All cables enter a robot at the rear of its base, through a connector plate. A housing must hold that plate off the base, so that the cables have room to turn.

Datum: the housing's centre on the base's upright face; x across, y up.

- Base: M6 threads at x ±119, y ±62 mm; cable opening x ±96, y −65 to +10.
- Plate: 260 x 146 mm, on the same screws, with a 1.5 mm gasket at each joint.
- Behind the plate, inserts reach in 12 mm and their 4 mm² cores need 60 mm more to bend.
- A circuit board hangs 4 mm behind the plate, from x 26 to 106, y ±58. It must go in with the plate.
- Motor cores carry 400 V: the housing needs an M6 earth point inside, near x −112, reachable from the plate's side.
- Dusty hall, 5 to 40 °C. 300 a year.

Bend room sets the depth: 12 + 60 mm asks for 72, and the frame is 80 mm deep. It is open on both sides, so it needs no core: a sand-cast ring of A356, with draft inside and out, faced front and back for the gaskets. At 300 a year a die would not pay.

The opening is 244 x 130 mm at the base and widens toward the plate. Its corners are cut off at 45°, which leaves solid metal for four 7 mm screw holes running the full depth. The board's corner fixes how far those cuts may go: it passes with about 1.6 mm to spare.

Walls run from some 9 mm at the base to 6 mm at the plate. A cast pad on the inside wall, faced 30 mm up from the base and tapped M6, takes the earth lead and is open to a key from the front.

The model, in build123d:

```python
"""Connector box, lying on its base side: x and y are the brief's, z = 0 is the base side, and "up" below means +z, toward the plate."""

import math
from dataclasses import dataclass
from build123d import *

DRAFT = 1.5
STOCK = 3  # left on cast faces that are machined; the earth pad has 1
LEAD_IN = 1
PITCH = {3: 0.5, 4: 0.7, 5: 0.8, 6: 1, 8: 1.25, 10: 1.5, 12: 1.75, 16: 2, 20: 2.5}


def corners_of(x, y, centre=(0, 0)):
    return tuple((centre[0] + i * x / 2, centre[1] + j * y / 2) for i, j in ((1, 1), (-1, 1), (-1, -1), (1, -1)))


def near(point, y):
    """The plane at (x, z) and y that faces -y."""
    return Plane((point[0], y, point[1]), (1, 0, 0), (0, -1, 0))


def up(point, z):
    """The plane at (x, y) and z that faces up."""
    return Plane((*point, z), (1, 0, 0), (0, 0, 1))


def down(point, z):
    return Plane((*point, z), (1, 0, 0), (0, 0, -1))


ORIGIN = (0, 0)


def outline(corners, inset=0):
    """A face of lines and tangent arcs, anticlockwise through corners (x, y) or (x, y, radius), or round a centre (x, y, radius, "eye")."""
    circles = [(Vector(c[0], c[1]), c[2] if len(c) == 4 else 0) for c in corners]
    headings = [math.atan2((b - a).Y, (b - a).X) + math.asin((ra - rb) / (b - a).length) for (a, ra), (b, rb) in zip(circles, circles[1:] + circles[:1])]

    def right(heading):
        return Vector(math.sin(heading), -math.cos(heading))

    arcs = []
    for k, (corner, (centre, radius)) in enumerate(zip(corners, circles)):
        come, turn = headings[k - 1], (headings[k] - headings[k - 1]) % math.tau
        if len(corner) == 3:
            turn = (turn + math.pi) % math.tau - math.pi
            radius = math.copysign(corner[2], turn)
            centre = centre - right(come + turn / 2) * (radius / math.cos(turn / 2))
        arcs.append([centre + right(come + turn * f) * (radius - inset) for f in (0, 0.5, 1)] if radius else [centre])
    edges = []
    for arc, following in zip(arcs, arcs[1:] + arcs[:1]):
        if len(arc) == 3:
            edges.append(Edge.make_three_point_arc(*arc))
        edges.append(Edge.make_line(arc[-1], following[0]))
    return Face(Wire(edges))


def oblong(x0, x1, y0, y1, radius):
    return [(x0, y0, radius), (x1, y0, radius), (x1, y1, radius), (x0, y1, radius)]


def block(corners, height, edge=0, inset=0, slope=DRAFT):
    """An outline drawn up from z = 0 with draft, its top edge rounded."""
    with BuildPart() as body:
        extrude(outline(corners, inset), height, dir=(0, 0, 1))
        draft(body.faces().filter_by(Plane.XY, reverse=True), Plane.XY, slope)
        if edge:
            fillet(body.faces().sort_by(Axis.Z)[-1].edges(), edge)
    return body.part.solid()


def prism(corners, y0, y1):
    """An outline (x, z) drawn from y0 to y1 without draft."""
    return Solid.extrude(near(ORIGIN, y0) * outline(corners), (0, y1 - y0, 0))


def profile(corners):
    """A half section (radius, z), for revolving about Z."""
    return Plane.XZ * outline(corners)


def rod(plane, d, z0, z1):
    return Solid.make_cylinder(d / 2, z1 - z0, plane.offset(z0))


@dataclass(frozen=True)
class Seat:
    """A round face, recess or bore, cut from `above` the plane to `depth` under it. A fit is finished to IT7 and has a lead-in."""

    name: str
    plane: Plane
    d: float
    depth: float = 0
    above: float = 0
    island: float = 0
    fit: bool = False

    def tools(self):
        cut = rod(self.plane, self.d, -self.depth, self.above)
        if self.island:
            return [cut - rod(self.plane, self.island, -self.depth, self.above)]
        if self.fit:
            return [cut + Solid.make_cone(self.d / 2, self.d / 2 + LEAD_IN, LEAD_IN, self.plane.offset(-LEAD_IN))]
        return [cut]


@dataclass(frozen=True)
class Flat:
    """A milled rectangle with the cutter's corners; with `rim`, the rectangle stays and that much round it goes."""

    name: str
    plane: Plane
    length: float
    width: float
    depth: float = 0
    above: float = 0
    radius: float = 10
    rim: float = 0

    def tools(self):
        def prism(more):
            x, y = self.length / 2 + more, self.width / 2 + more
            return self.plane.offset(-self.depth) * Solid.extrude(outline(oblong(-x, x, -y, y, self.radius + more)), (0, 0, self.depth + self.above))

        return [prism(self.rim) - prism(0) if self.rim else prism(0)]


@dataclass(frozen=True)
class Holes:
    """A pattern of holes: "drill", "ream" or "tap". A blind thread is drilled three pitches deeper."""

    name: str
    plane: Plane
    points: tuple
    d: float
    depth: float
    how: str = "drill"
    through: bool = False
    fine: float = 0
    sink: float = 0
    counterbore: tuple = ()

    @property
    def pitch(self):
        return self.fine or PITCH[self.d]

    def places(self, lift=0):
        return [self.plane.location * Pos(x, y, lift) for x, y in self.points]

    def tools(self):
        r, side = self.d / 2, []
        if self.how == "tap" and not self.through:
            side = [(r - self.pitch / 2, -self.depth - 3 * self.pitch), (r - self.pitch / 2, -self.depth)]
        side.append((r, -self.depth))
        if self.sink:
            side += [(r, r - self.sink / 2), (self.sink / 2, 0)]
        elif self.counterbore:
            side += [(r, -self.counterbore[1]), (self.counterbore[0] / 2, -self.counterbore[1])]
        tool = Solid.revolve(profile([(0, side[0][1]), *side, (side[-1][0], 0.5), (0, 0.5)]), 360, Axis.Z)
        return [place * tool for place in self.places()]


def machine(*features):
    """Cuts the features from the part that is being built."""
    add([tool for feature in features for tool in feature.tools()], mode=Mode.SUBTRACT)


BOX_FACE = Plane((-345, 0, 275), (0, -1, 0), (-1, 0, 0))
BOX_SCREWS = Holes("connector box screws", BOX_FACE, corners_of(238, 124), 6, 17, "tap")
BOX_SIZE = (260, 146)
BOX_DEPTH = 80
BOX_OPENING = [(x, y, 10) for x, y in ((122, -42), (122, 42), (99, 65), (-99, 65), (-122, 42), (-122, -42), (-99, -65), (99, -65))]
BOX_EARTH = Holes("earth screw", up((-112, 18), 30), (ORIGIN,), 6, 15, "tap")
BOX_CUTS = [
    Flat("base side", down(ORIGIN, 0), 280, 166, above=STOCK + 1),
    Flat("plate side", up(ORIGIN, BOX_DEPTH), 280, 166, above=STOCK + 1),
    Holes("screws", up(ORIGIN, BOX_DEPTH), BOX_SCREWS.points, 7, BOX_DEPTH, through=True),
    Seat("earth face", BOX_EARTH.plane, 18, above=STOCK),
    BOX_EARTH,
]


def connector_box_skin():
    x, y = BOX_SIZE[0] / 2 + 1.5, BOX_SIZE[1] / 2 + 1.5
    with BuildPart() as skin:
        with Locations((0, 0, -STOCK)):
            add(block(oblong(-x, x, -y, y, 12), BOX_DEPTH + 2 * STOCK, slope=1))
            add(block(BOX_OPENING, BOX_DEPTH + 2 * STOCK, slope=-1.2), mode=Mode.SUBTRACT)
            x, y, z = BOX_EARTH.plane.origin
            add(block(oblong(x - 16, x + 7, y - 8, y + 8, 4), z + STOCK + 1))
    return skin.part


with BuildPart() as box:
    add(connector_box_skin())
    machine(*BOX_CUTS)

result = box.part
```
